Under a patient table's floating top, a steel deck rises and falls on a lift. This part hides the deck's edges and underside from spills and hands. The datum is the middle of the deck's head-end edge, at its underside. The deck is 743 mm long, 510 wide and 20 thick. Fixing posts with M6 threads hang from it at 158 and 678 mm along, 220 mm each side. A flat lid lies 40 mm above the datum and covers from 18 mm ahead of the edge to 761 mm along, 273 mm each side; fluid running off it must fall outside this part. Lift structure and cables pass down through the middle, from 140 to 640 mm along and 194 mm each side. An apron round them keeps hands out from below; its top edge ends 1.5 mm under this part's floor, from 104 to 750 mm along and up to 243 mm each side. A panel socket with an M16 neck goes at 734 mm along, 246 mm to the near side. Disinfectant is used daily. 80 a year.

This is a shallow open box, large and lightly loaded, so it is vacuum formed from 3 mm flame-retardant ABS over one simple mould and painted. Forming asks for 3° of draft on the walls, a 10 mm radius round the floor and 24 mm corners, all of which also wipe clean easily.

The rim measures 777 x 544 mm and ends 1 mm inside the lid's edge and 0.5 mm below it. With a plain lid this does not keep fluid out: it clings round the lid's edge, and the 0.5 mm gap draws it in over the rim. So the lid's designer is asked for an edge turned down all round to 10 mm below the rim and 3 mm clear of it, which makes the lid 787 x 554 mm in 2 mm sheet; this part is not made until the lid has it. Water climbs only about 5 mm between faces 3 mm apart, so with that edge it stays below the rim and drips off outside the wall. The walls stay about 12 mm from the deck. The floor's outside lies 28 mm below the deck, which leaves 25 mm inside for posts.

A 574 x 400 mm window with rounded corners lets the lift and its cables through, and leaves a floor strip wide enough for the four 6.6 mm screw holes. A 16.5 mm hole takes the socket. Window and holes are trimmed and drilled in a jig after forming.

CAD program (build123d, mm):

```python
"""Tray. The brief's datum lies at x 1262, y 0, z 698; x runs along the deck, z up, and the near side is toward -y."""

import math
from build123d import *

def grid(us, vs):
    return [(u, v) for u in us for v in vs]


def pair(size):
    return (-size, size)


def grown(size, by):
    return (size[0] - by, size[1] + by)


WALL, DRAFT, SKIRT = 3, 3, 10  # the skirt runs past the rim and is trimmed off
TRAY_X = (1245, 2022)
TRAY_HALF = 272
TRAY_Z = (670, 737.5)
PLINTH_X = (1392, 1982)
CLEAR = {3: 3.4, 4: 4.5, 5: 5.5, 6: 6.6, 8: 9, 10: 11, 12: 13.5}
PANEL_HOLE = 16.5
TRAY_POSTS = grid((1420, 1940), pair(220))
TRAY_SOCKET = (1996, -246)
HIGH = (Align.CENTER, Align.CENTER, Align.MAX)
FACING = {"+Z": Rot(0, 0, 0), "-Z": Rot(180, 0, 0), "+X": Rot(0, 90, 0), "-X": Rot(0, -90, 0), "+Y": Rot(-90, 0, 0), "-Y": Rot(90, 0, 0)}
ALL = pair(4000)


def at(way, level, spots):
    """Places on the face at this level that looks this way; a spot gives the two other coordinates."""
    k = "XYZ".index(way[1])
    return [Pos(*spot[:k], level, *spot[k:]) * FACING[way] for spot in spots]


def outline(corners, inset=0):
    """The face within corners (u, v) or (u, v, radius), its sides moved in by inset."""
    points = [Vector(c[:2]) for c in corners]
    if sum(a.cross(b).Z for a, b in zip(points, points[1:] + points[:1])) < 0:
        return outline(corners[::-1], inset)
    turns = []
    for k, (point, corner) in enumerate(zip(points, corners)):
        come, go = (point - points[k - 1]).normalized(), (points[(k + 1) % len(points)] - point).normalized()
        half = math.atan2(come.cross(go).Z, come.dot(go)) / 2
        inward = Vector(0, 0, 1).cross(come + go).normalized()
        tip = point + inward * (inset / math.cos(half))
        radius = corner[2] - math.copysign(1, half) * inset if len(corner) > 2 and corner[2] else 0
        reach, sag = radius * abs(math.tan(half)), math.copysign(radius / math.cos(half) - radius, half)
        turns.append((tip - come * reach, tip + inward * sag, tip + go * reach) if radius > 0 else (tip,))
    edges = []
    for last, turn in zip(turns[-1:] + turns, turns):
        if (turn[0] - last[-1]).length > 1e-6:
            edges.append(Edge.make_line(last[-1], turn[0]))
        if len(turn) > 1:
            edges.append(Edge.make_three_point_arc(*turn))
    return Face(Wire(edges))


def oblong(us, vs, radius=0):
    return [(us[0], vs[0], radius), (us[1], vs[0], radius), (us[1], vs[1], radius), (us[0], vs[1], radius)]


def patch(us, vs, radius=0):
    return outline(oblong(us, vs, radius))


def block(xs, ys, zs, mode=Mode.ADD):
    with Locations((xs[0], ys[0], zs[0])):
        Box(xs[1] - xs[0], ys[1] - ys[0], zs[1] - zs[0], align=Align.MIN, mode=mode)


def drill(places, diameter, depth):
    with Locations(*places):
        Cylinder(diameter / 2, depth, align=HIGH, mode=Mode.SUBTRACT)


def drawn(plane, corners, depth, edge, wall=0, draft=DRAFT, roof=None, skirt=SKIRT):
    """A drafted body that rises from a plane to a rounded edge, less its wall. A roof shapes its top."""
    slope = math.radians(draft)
    start = plane.offset(-skirt)
    with BuildPart() as body:
        extrude(start * outline(corners, wall / math.cos(slope) - skirt * math.tan(slope)), amount=depth + skirt - wall, taper=draft)
        if roof:
            add(roof, mode=Mode.INTERSECT)
        top = [f for f in body.faces() if f.normal_at().dot(plane.z_dir) > 0.3]
        rims = [e for f in top for e in f.edges()]
        fillet([e for e in rims if sum(e.is_same(other) for other in rims) == 1], edge - wall)
    return body.part


def shell(form, xs=ALL, ys=ALL, zs=ALL):
    """The sheet that lies on a form, trimmed to a box."""
    add(form(0))
    add(form(WALL), mode=Mode.SUBTRACT)
    block(xs, ys, zs, Mode.INTERSECT)


def tray_form(wall):
    return drawn(Plane((0, 0, TRAY_Z[1]), (1, 0, 0), (0, 0, -1)), oblong(TRAY_X, pair(TRAY_HALF), 24), TRAY_Z[1] - TRAY_Z[0], 10, wall)


def tray_window():
    return patch(grown(PLINTH_X, -8), pair(200), 20)


with BuildPart() as tray:
    shell(tray_form, zs=(0, TRAY_Z[1]))
    extrude(Plane.XY.offset(TRAY_Z[0]) * tray_window(), amount=WALL, mode=Mode.SUBTRACT)
    drill(at("-Z", TRAY_Z[0], TRAY_POSTS), CLEAR[6], WALL)
    drill(at("-Z", TRAY_Z[0], [TRAY_SOCKET]), PANEL_HOLE, WALL)

result = tray.part
```
